If glassware breaks, one litre of liquid must stay on the worktop until it is wiped up. This part closes the two short ends of the barrier round it.

- The smaller worktop is 690 x 600, of 2 mm stainless sheet, and level. Its edges are folded down with an outside radius of 4.
- Bars 15 wide already lie along both long edges, 4 in from the edge, over the full length of the flat.
- Mounting flanges begin 24 in from the short end.
- Flanges and posts take up 0.14 litre of the pool.
- Acids, ketones and esters; no gap may leak.
- 20 a year, for two sizes of table of the same width.

The part has to lie on the flat sheet, between the bend at 4 and the flanges at 24. A flat bar 15 wide fills 4 to 19 and leaves 5 free. Between the two long bars there is 600 − 2 x 19 = 562, and that is its length.

Height follows from the litre. The pool measures 652 x 562. At 3 mm it holds 1.10 litre, less the 0.14 for flanges and posts, which is too little. At 4 mm it holds 1.47 less about 0.15, or 1.3 litres.

I take 304 bar, 15 x 4, so that it can be welded tight to the sheet and, at both ends, to the long bars, as a butted saw cut alone would leak; a glued strip would depend on an adhesive that stands these solvents. It needs two saw cuts and no holes.

The model, in CadQuery:

```python
"""End lip."""

import cadquery as cq

SHEET, BEND_R = 2, 2
DEPTH = 600
LONG_L = 1550
SHORT_L = 690
LIP_W, LIP_T, LIP_IN = 15, 4, BEND_R + SHEET
LIPS = {"Long lip": LONG_L - 2 * LIP_IN, "Short lip": SHORT_L - 2 * LIP_IN, "End lip": DEPTH - 2 * (LIP_IN + LIP_W)}
length = LIPS["End lip"]

result = cq.Workplane("XY").box(length, LIP_W, LIP_T)
```
